We need the housing for a worm drive that tilts a water cannon. It bolts to the cannon's turret.

Datum: centre of the turret's face, z away from it, y toward the worm.
- Turret: six M8 on a 114 mm circle, with button heads 4.4 mm high, which pass under the stop lug. A 100 mm bearing ring stands 2 mm proud.
- Wheel: 118.4 mm across, z = 20 to 36, its hub up to z = 48. A stop lug below it, z = 15 to 20, sweeps a radius of 63.
- Worm: along x at y = 68.2, z = 28, in two 15 x 32 x 9 bearings ending at x = ±67.
- Gearmotor on x = +70: four M5 on a 44 mm square. Cap on x = −70: four M4 on a 44 mm circle.
- Two 8 mm stop pins on a 116 mm circle, at −39° and 159°.
- M8 x 1 switch from −y, z = 17.5.
- Lid at z = 56: 132 mm pilot, six M4 on a 142 mm circle.

Peak torque is 95 N m. It is grease-filled and hosed down. 100 a year.

Everything here depends on the worm's bore lying true to the wheel's axis. A block of 6061 milled and bored in few set-ups gives that, and 100 a year don't pay for a casting pattern.

The body is a 152 mm drum, 56 mm high, with a square boss for the worm. The room inside is 132 mm across, 3 mm clear of the stop lug, over a 10 mm floor. A 100 mm hole in the floor drops over the proud bearing ring and centres the housing on it.

One 32 mm bore runs right through the 140 mm boss, so both worm bearings line up. At least 12 mm of metal stays round it on its free sides. The worm's thrust at peak torque is 95 / 0.0562 = 1.7 kN, which the cap or the gearmotor's flange takes.

The six M8 share that torque at 57 mm, or 280 N each. The thrust also pushes the housing sideways, 1.7 kN / 6 or another 280 N each, so the worst screw sees just under 600 N, which is little for an M8. The stop pins' holes are reamed. The 10 mm wall takes the lid's M4 threads in its middle.

The model, in build123d:

```python
"""Tilt housing."""

from collections import namedtuple
from math import asin, cos, degrees, hypot, pi, radians, sin
from build123d import *

Holes = namedtuple("Holes", "face spots d depth kind head pitch", defaults=("plain", None, None))


def ring(count, circle, start=0, about=(0, 0)):
    """Places on a bolt circle."""
    return [(about[0] + circle / 2 * cos(radians(start + 360 * k / count)), about[1] + circle / 2 * sin(radians(start + 360 * k / count))) for k in range(count)]


def corners(u, v, about=(0, 0)):
    """The four corners of a u by v rectangle."""
    return [(about[0] + a * u / 2, about[1] + b * v / 2) for a, b in ((1, 1), (-1, 1), (-1, -1), (1, -1))]


def top(z):
    return Plane.XY.offset(z)


SIDES = (1, -1)  # right, left
COARSE = {3: 0.5, 4: 0.7, 5: 0.8, 6: 1, 8: 1.25, 10: 1.5, 12: 1.75, 16: 2}
SWIVEL_BEARING, WORM_BEARING = (80, 100, 10), (15, 32, 9)
PAN_LIMIT = 45
GEAR_H, GEAR_FLOOR, GEAR_ROOM, GEAR_BOLTS = 56, 10, 132, ring(6, 114)
TILT_HOUSING_D = 152
TILT_LID_BOLTS = ring(6, 142)
MODULE = 2
WHEEL_TEETH = 56
WORM_D = 24
FACE_W = 16
LEAD_ANGLE = degrees(asin(MODULE / WORM_D))
WORM_LEAD = pi * MODULE / cos(radians(LEAD_ANGLE))
GEAR_D = WHEEL_TEETH * WORM_LEAD / pi
WORM_Y, WORM_Z = (GEAR_D + WORM_D) / 2, GEAR_H / 2
BOSS_HALF = 70
DISC_T = 5
LUG_ARC = 60
STOP_CIRCLE = 116
STOP_PIN = (8, 18)
STOP_SWING = PAN_LIMIT + 2
DISC_Z, LUG_AT = WORM_Z - FACE_W / 2 - DISC_T, -90 - LUG_ARC / 2
STOP_PINS = [ring(1, STOP_CIRCLE, LUG_AT + s * (LUG_ARC / 2 + STOP_SWING + degrees(asin(STOP_PIN[0] / STOP_CIRCLE))))[0] for s in SIDES]
GEARMOTOR_BOLTS = corners(44, 44)
CAP_BOLTS = ring(4, 44, 45)
SWITCH_Z = DISC_Z + DISC_T / 2
FLOOR_HOLES = Holes(top(GEAR_FLOOR), GEAR_BOLTS, 9, GEAR_FLOOR)
STOP_HOLES = Holes(top(GEAR_FLOOR), STOP_PINS, STOP_PIN[0], GEAR_FLOOR)  # reamed
TILT_LID_TAPS = Holes(top(GEAR_H), TILT_LID_BOLTS, 4, 7.5, "blind tapped")


def boss_face(end):
    """The face at one end of the worm's bore."""
    return Plane((end * BOSS_HALF, WORM_Y, WORM_Z), x_dir=(0, end, 0), z_dir=(end, 0, 0))


def boss_taps(motor_end):
    return [Holes(boss_face(motor_end), GEARMOTOR_BOLTS, 5, 10, "blind tapped"), Holes(boss_face(-motor_end), CAP_BOLTS, 4, 8, "blind tapped")]


def switch_tap(housing_d):
    return Holes(Plane((0, -housing_d / 2, SWITCH_Z), z_dir=(0, -1, 0)), [(0, 0)], 8, (housing_d - GEAR_ROOM) / 2 + 1, "tapped", pitch=1)


def outline(plane, *points):
    """A sketch of (u, v) points; a third number rounds that corner."""
    with BuildSketch(plane) as sketch:
        Polygon(*[p[:2] for p in points], align=None)
        for point in points:
            if len(point) > 2:
                fillet(sketch.vertices().sort_by_distance((*point[:2], 0))[0], point[2])
    return sketch.sketch


def both_sides(*points):
    """An outline's points, followed by their mirror images in u = 0."""
    return [*points, *[(-p[0], *p[1:]) for p in reversed(points)]]


def pitch_of(holes):
    return holes.pitch or COARSE[holes.d]


def pocket(face, d, depth, spots=((0, 0),)):
    """Cuts round, flat-bottomed pockets down from a face."""
    with BuildSketch(face) as sketch:
        with Locations(*spots):
            Circle(d / 2)
    extrude(sketch.sketch, -depth, mode=Mode.SUBTRACT)


def drill(*patterns):
    """Cuts patterns of holes. A blind thread's core hole runs three pitches deeper."""
    for holes in patterns:
        pocket(holes.face, holes.d, holes.depth, holes.spots)
        if holes.kind == "blind tapped":
            pocket(holes.face, holes.d - pitch_of(holes), holes.depth + 3 * pitch_of(holes), holes.spots)
        if holes.head:
            pocket(holes.face, *holes.head, holes.spots)


def gear_housing_outline(d):
    """A drum with a square boss for the worm."""
    back, front = WORM_Y - GEAR_H / 2, max(WORM_Y + GEAR_H / 2, d / 2)
    with BuildSketch() as sketch:
        Circle(d / 2)
        if hypot(BOSS_HALF, back) < d / 2:  # room for gearmotor and cap
            add(outline(Plane.XY, *both_sides((d, back - 13), (d, d))), mode=Mode.SUBTRACT)
        add(outline(Plane.XY, *both_sides((BOSS_HALF, 0), (BOSS_HALF, front, 2))))
        fillet([v for v in sketch.vertices() if abs(abs(v.X) - BOSS_HALF) < 0.01 and v.Y < back], 12)
    return sketch.sketch


d = TILT_HOUSING_D
motor_end = 1
lid_taps = TILT_LID_TAPS

with BuildPart() as part:
    extrude(gear_housing_outline(d), GEAR_H)
    pocket(top(GEAR_H), GEAR_ROOM, GEAR_H - GEAR_FLOOR)
    pocket(top(GEAR_FLOOR), SWIVEL_BEARING[1], GEAR_FLOOR)  # centres it on the bearing
    pocket(boss_face(1), WORM_BEARING[1], 2 * BOSS_HALF)  # cap and gearmotor shut the bearings in
    drill(FLOOR_HOLES, STOP_HOLES, lid_taps, switch_tap(d), *boss_taps(motor_end))

result = part.part
```
